- Carries the cells and connector inside a home battery module. Positions in mm from the case's centre; heights from its lower edge.
- Sits in a steel wall, 553.6 × 358.6 inside, corners R22.8. Its top lies at 15.
- Two ribs, 30 wide, stiffen it from below at x = −130 and 70.
- Four guide sleeves, 18 in diameter, pass through at (−264, ±125) and (264, ±140).
- Eight M6 bolts from above hold the cells: x = −247.25 and 181.25, y = ±9.5 and ±156.5. An M6 earth bolt sits at (197, 115).
- Four 22.6 connector cups rise at x = 238, y = −17.5 to 57.5. Their M4 screws come from below at y = −37 and 77.
- M4 screws from below hold brackets at x = 216 and 244, y = −77.5 and 117.5; and x = 202, y = −146, −104 and 0.
- Lifted by the wall, it carries 16 × 1.95 kg × 9.81 = 306 N of cells.
- Dry rooms; 4,500 a year.

The floor hangs from the wall, so it needs upright faces to weld to. I cut it from 1.5 mm DC01, bend its edges down, spot-weld it in and powder-coat the whole case. Before coating, the nuts' threads are plugged and a 20 mm circle is masked on top round the earth bolt's hole, as paint under its lug could cut the case off from earth.

- **Flanges:** they reach down to the case's lower edge, 504 mm long at front and rear and 220 mm at the sides. The side ones stop at y = ±110, because the sleeves begin at 116 and a bend so close would distort their holes. The round corners stay flat, as a press brake bends only straight lines.
- **Sleeve holes:** 18.2 mm, 0.1 mm clear all round, close enough to weld.
- **Threads:** 1.5 mm of sheet holds only one and a half turns of M6. Holes of 8.7 mm therefore take press-in M6 nuts, and two of 5.4 mm take M4 nuts for the connector. The bracket holes are plain, 4.5 mm.
- **Connector window:** one opening of 24.6 × 99.6 mm clears all four cups by 1 mm.

The model, in build123d:

```python
"""Battery floor."""

from build123d import *

WIDTH, DEPTH, CORNER = 560, 365, 26
SKIN = 1.2
PLATE = 1.5
FILM = 0.5
BATTERY_INSET = 2
FLAT_X = WIDTH / 2 - CORNER - 2
CLEAR = {3: 3.4, 4: 4.5, 5: 5.5, 6: 6.6, 8: 9}
CLINCH = {3: (4.2, 6.3, 1.5), 4: (5.4, 7.9, 2), 6: (8.7, 11, 4)}  # hole, body, height
FLOOR, FLOOR_RELIEF, FLOOR_SIDE = 15, 4, 110  # last: half length of the side flanges, which end short of the sleeves
UNDERFLOOR = FLOOR - PLATE
BOSS_X = 264
BOSSES = [(-BOSS_X, -125), (BOSS_X, 140), (-BOSS_X, 125), (BOSS_X, -140)]
GUIDE_D = 18
GUIDE_FIT = 0.2
CELL_T = 50
CELLS = 8
CELL_PITCH = CELL_T + FILM
ROW_X, ROW_Y = -33, 83
ROW_L = CELLS * CELL_PITCH - FILM
PAD_GAP = 6.5
END_T = 12
END_BOLTS = 147
END_SPAN = ROW_L + 2 * PAD_GAP + END_T
END_XS = (ROW_X - END_SPAN / 2, ROW_X + END_SPAN / 2)
ROW_BOLTS = [(x, y + v) for x in END_XS for y in (-ROW_Y, ROW_Y) for v in (-END_BOLTS / 2, END_BOLTS / 2)]
BUS_X, BUS_Y, BUS_PITCH, BUS_SCREWS = 238, 20, 25, 114
BUS_FIXINGS = [(BUS_X, BUS_Y + v) for v in (-BUS_SCREWS / 2, BUS_SCREWS / 2)]
CUP_D = 22.6
FRAME_X = 230
FRAME_SPAN = 175
FRAME_FIXINGS = [(FRAME_X + u, BUS_Y + v) for u in (-14, 14) for v in (-FRAME_SPAN / 2 - 10, FRAME_SPAN / 2 + 10)]
BMS_X = 190
BMS_FIXINGS = [(BMS_X + 12, y) for y in (-146, -104, 0)]
CASE_EARTH = (197, 115)


def bent(t, *line):
    """The section of a sheet folded along this middle line, with an inside radius of one thickness."""
    points = [Vector(p) for p in line]
    ways = [(b - a).normalized() for a, b in zip(points, points[1:])]
    turns = list(zip(points, [ways[0], *ways], [*ways, ways[-1]]))
    sides = {s: [p + Vector(0, 0, s).cross(a + b) * (t / 2 / (1 + a.dot(b))) for p, a, b in turns] for s in (1, -1)}
    with BuildSketch() as section:
        Polygon(*sides[-1], *reversed(sides[1]), align=None)
        for s, corners in sides.items():
            for corner, (_, a, b) in list(zip(corners, turns))[1:-1]:
                fillet(section.vertices().sort_by_distance(corner)[0], t if a.cross(b).Z * s > 0 else 2 * t)
    return section.sketch


def rounds(d, places):
    with BuildSketch() as sketch:
        with Locations(*places):
            Circle(d / 2)
    return sketch.sketch


def windows(size, places, r=0.4):
    with BuildSketch() as sketch:
        with Locations(*places):
            RectangleRounded(*size, r)
    return sketch.sketch


def outline(inset):
    with BuildSketch() as sketch:
        RectangleRounded(WIDTH - 2 * inset, DEPTH - 2 * inset, CORNER - inset)
    return sketch.sketch


def pierce(plane, *sketches, depth=3):
    """Cuts the sketches through the sheet that lies at this plane."""
    for sketch in sketches:
        extrude(plane * sketch, amount=depth, both=True, mode=Mode.SUBTRACT)


def floor(inset):
    """A pan with its flanges down, spot-welded inside the wall"""
    x, y, z = WIDTH / 2 - inset - SKIN, DEPTH / 2 - inset - SKIN, FLOOR - PLATE / 2
    with BuildPart() as part:
        with BuildSketch(Plane.XY.offset(UNDERFLOOR)):
            add(outline(inset + SKIN))
            with Locations((0, -y), (0, y)):
                Rectangle(2 * (FLAT_X + PLATE), 2 * FLOOR_RELIEF, mode=Mode.SUBTRACT)
            with Locations((-x, 0), (x, 0)):
                Rectangle(2 * FLOOR_RELIEF, 2 * (FLOOR_SIDE + PLATE), mode=Mode.SUBTRACT)
        extrude(amount=PLATE)
        for plane, edge, half in ((Plane.YZ, y, FLAT_X), (Plane.XZ, x, FLOOR_SIDE)):
            for s in (-1, 1):
                leg = s * (edge - PLATE / 2)
                extrude(plane * bent(PLATE, (s * (edge - FLOOR_RELIEF), z), (leg, z), (leg, 0)), amount=half, both=True)
        top = Plane.XY.offset(FLOOR)
        pierce(top, rounds(GUIDE_D + GUIDE_FIT, BOSSES), rounds(CLINCH[4][0], BUS_FIXINGS))
        pierce(top, windows((CUP_D + 2, 3 * BUS_PITCH + CUP_D + 2), [(BUS_X, BUS_Y)], 12))
    return part.part


with BuildPart() as part:
    add(floor(BATTERY_INSET))
    pierce(Plane.XY.offset(FLOOR), rounds(CLINCH[6][0], [*ROW_BOLTS, CASE_EARTH]), rounds(CLEAR[4], FRAME_FIXINGS + BMS_FIXINGS))

result = part.part
```
